A transformer limb is a stack of loose steel sheets, with an insulating strip and a steel tie plate on its front and rear. Five bands per limb, 153 mm apart, hold all this together.

- Datum: the limb's axis. The stack is symmetrical both ways, with corners at (x, y) = (60, 72), (57.5, 77), (55, 81), (50, 88), (30, 109) and (17.5, 115) mm.
- The coil's bore has straight sides at x = ±74, a flat at y = 118 behind, and an arc of radius 74 about y = -46 in front. The coil is lowered over the bands, and air rises between.
- Wedges 590 mm long with flats 14 mm wide, centred on the limb's height, later prop the coil's sides on the bands. A short circuit pushes each inward with about 20 kN.
- The limb's flux induces 7.7 V in any closed loop round it.
- No holes in the sheets.
- Up to about 140 °C.
- 9,000 a year.

A closed metal hoop round the limb would be a shorted turn at 7.7 V, so the band has to insulate. It is resin-bonded glass tape, wound on the limb under tension and then cured. Winding in place also fits it to each stack without a tool and needs no hole in the sheets.

The taut tape runs from corner to corner of the stack. It presses on the sheet edges, the strips and the tie plates, and bridges the small steps between them.

It is 1 mm thick. That leaves 2 mm to the flat of the coil's bore behind and about 1.8 at the tie plate's corners in front, enough to lower the coil over it.

The width is 25 mm. A wedge crosses three bands fully and touches the outer two by 1.5 mm each, so it bears on 78 x 14 mm. In a short circuit that is 20,000 / 1,090 = 18 MPa, squeezed flat against the steel.

The model, in FreeCAD:

```python
"""Limb band."""

import FreeCAD as App
import Part
from FreeCAD import Vector

PACKETS = [(120, 72), (115, 77), (110, 81), (100, 88), (90, 93), (75, 99), (60, 105)]
CORE_Y = PACKETS[-1][1]
STRIP_W, STRIP_T = PACKETS[-1][0], 4
TIE_W = 35
TIE_T = 6
BAND_W = 25
BAND_T = 1
CLAMP_IN = CORE_Y + STRIP_T + TIE_T

corners = [(w / 2, y) for w, y in PACKETS[:4]] + [(STRIP_W / 2, CORE_Y + STRIP_T), (TIE_W / 2, CLAMP_IN)]
half = corners + [(-x, y) for x, y in reversed(corners)]
taut = half + [(-x, -y) for x, y in half]

points = [Vector(x, y, -BAND_W / 2) for x, y in taut]
inner = Part.Face(Part.makePolygon(points + points[:1]))
outer = inner.makeOffset2D(BAND_T)
band = outer.extrude(Vector(0, 0, BAND_W)).cut(inner.extrude(Vector(0, 0, BAND_W)))

result = band
Part.show(result)
```
